A hand reel on the side of a robot holds 100 m of 3 mm braided line, which the operator pulls off by hand, and this part keeps the line on the hub at one end. The aluminium hub is 60 mm across and 57 mm wide between the two ends, and steps down to 40 mm outside them. The column wall is 8 mm or more from the shoulder at the inner end, and there is room for 200 mm across. Rain, mud and knocks are to be expected; 24 are needed a year.

The line decides the diameter. Wound in square packing, 100 m of 3 mm line fills 900,000 mm³; on a 60 mm hub, 57 mm wide, it builds up to √(60² + 4×900,000/(57π)) = 154 mm. A 172 mm disc stands 9 mm above that, enough for uneven winding.

The bore is 40.3 mm, so the disc slides over the hub's step and lies against its 60 mm shoulder, which squares it for welding.

It is a plain disc of 5052, laser cut, since aluminium is needed to weld to the hub. The rim stands 56 mm out from the shoulder and gets knocked, so the sheet is 4 mm, which leaves 4 mm or more to the column wall. There are no holes for mud or line to catch in.

Both edges of the rim are rounded to 1 mm in the lathe before the disc is welded on. Line pulled off at a slant would drag over the laser's square edges and chafe, and they could cut the operator's fingers as the reel turns.

The model, in build123d:

```python
"""Reel flange."""

import math
from build123d import *

REEL_D = 172
REEL_T = 4
RIM_ROUND = 1  # for the line and the operator's fingers


def outline(corners):
    """A face through corners (x, y); a third number rounds the corner, or chamfers it if negative."""
    runs = []
    for k, corner in enumerate(corners):
        here, size = Vector(*corner[:2]), corner[2] if len(corner) > 2 else 0
        back, ahead = ((Vector(*corners[j % len(corners)][:2]) - here).normalized() for j in (k - 1, k + 1))
        half = math.radians(back.get_angle(ahead)) / 2
        reach = size / math.tan(half) if size > 0 else -size
        crown = [here + (back + ahead).normalized() * (size / math.sin(half) - size)] if size > 0 else []
        runs.append([here + back * reach, *crown, here + ahead * reach] if size else [here])
    edges = []
    for run, following in zip(runs, runs[1:] + runs[:1]):
        if len(run) > 1:
            edges.append(Edge.make_three_point_arc(*run) if len(run) == 3 else Edge.make_line(*run))
        if (following[0] - run[-1]).length > 1e-6:
            edges.append(Edge.make_line(run[-1], following[0]))
    return Face(Wire(edges))


def oblong(x0, x1, y0, y1, r=0):
    return [(x0, y0, r), (x1, y0, r), (x1, y1, r), (x0, y1, r)]


def turned(profile, mode=Mode.ADD):
    """Revolves corners (radius, z) about z."""
    revolve(Plane.XZ * outline(profile), Axis.Z, mode=mode)


def ring(bore, outside, length, edge=0, z=0):
    turned(oblong(bore / 2, outside / 2, z, z + length, -edge))


with BuildPart() as part:
    ring(40.3, REEL_D, REEL_T)
    fillet(part.edges().filter_by(GeomType.CIRCLE).group_by(SortBy.RADIUS)[-1], RIM_ROUND)

result = part.part
```
